- This is the deck of a desktop robot arm. It holds the motor that turns the whole arm.
- Datum: the motor's output axis, at the deck's centre; X points to the front.
- Below: four pillars with M3 studs at 75 mm radius, every 90 degrees from X.
- Motor: a 40 x 20 mm case hangs through the deck from x = -30 to 10. Its lugs lie on top, with M3 screws at (14, ±5) and (-34, ±5). A flat lead leaves the case at x = 10, in a grommet 4 mm wide.
- A 9 mm cable bundle, with plugs up to 10 mm wide, passes down at the front, 60 mm out.
- Loads: 1.3 N m of tilt in any direction, and 1.32 N m of motor torque.
- Screwdrivers pass vertically at 94.5 mm radius; stay within 90 mm.
- Indoors; 2,000 a year.

Everything here is a hole in a flat plate, so I laser-cut it from 3 mm 5052-H32 and paint it.

The weakest line runs along X, through the motor's window, two cable holes and two stud holes. It leaves 74 mm of the 170 mm diameter. With all 1.3 N m across it, the stress is 6 × 1,300 / (74 × 3²) = 12 MPa, so 3 mm is ample.

The window has 0.25 mm of play round the case. It is the window that centres the motor, since the M3 screws alone would leave it 0.4 mm each way: 0.2 mm in the deck's holes and 0.2 mm in the lugs', which are 3.4 mm too. Once tight, the screws hold it. The window has a notch 4.5 mm wide at each end; the front one lets the grommet and lead through as the motor is lowered in. Stud and lug holes are 3.4 mm.

The front cable hole is 20 mm, which passes the bundle's plugs one after another. Three more like it complete the circle.

At 85 mm radius the rim leaves the screwdrivers free.

The part in build123d (millimetres):

```python
"""Disc."""

from functools import cache
from math import cos, radians, sin
from build123d import *

CLEAR = {2: 2.4, 2.5: 2.9, 3: 3.4}  # clearance holes, ISO 273 medium
PLATE = 3
WINDOW_PLAY = 0.25
PILLAR_R = 75
DISC_D, CABLE_HOLE_D, CABLE_HOLE_R = 170, 20, 60
SERVO_L = 40
SERVO_W = 20
SERVO_NOSE = 10
LUG_PITCH = (48, 10)
NOTCH_W = 4.5
NOTCH_L = 4.5
SERVO_MID = SERVO_L / 2 - SERVO_NOSE
LUG_HOLES = [(SERVO_MID + i * LUG_PITCH[0] / 2, j * LUG_PITCH[1] / 2) for i in (-1, 1) for j in (-1, 1)]


def polar(r, angle):
    return r * cos(radians(angle)), r * sin(radians(angle))


DISC_LUG_HOLES = [(-x, y) for x, y in LUG_HOLES]
PILLARS = [polar(PILLAR_R, a) for a in range(0, 360, 90)]


@cache
def servo_window(corner_r=0.5):
    """Passes a standard servo's case, with a notch at each end, one of them for the lead."""
    with BuildSketch() as window:
        with Locations((SERVO_MID, 0)):
            Rectangle(SERVO_L + 2 * WINDOW_PLAY, SERVO_W + 2 * WINDOW_PLAY)
            Rectangle(SERVO_L + 2 * NOTCH_L, NOTCH_W)
        fillet(window.vertices(), corner_r)
    return window.sketch


with BuildPart() as disc:
    with BuildSketch():
        Circle(DISC_D / 2)
        with PolarLocations(CABLE_HOLE_R, 4):
            Circle(CABLE_HOLE_D / 2, mode=Mode.SUBTRACT)
        with Locations(*PILLARS, *DISC_LUG_HOLES):
            Circle(CLEAR[3] / 2, mode=Mode.SUBTRACT)
        add(servo_window(), rotation=180, mode=Mode.SUBTRACT)
    extrude(amount=PLATE)

result = disc.part
```
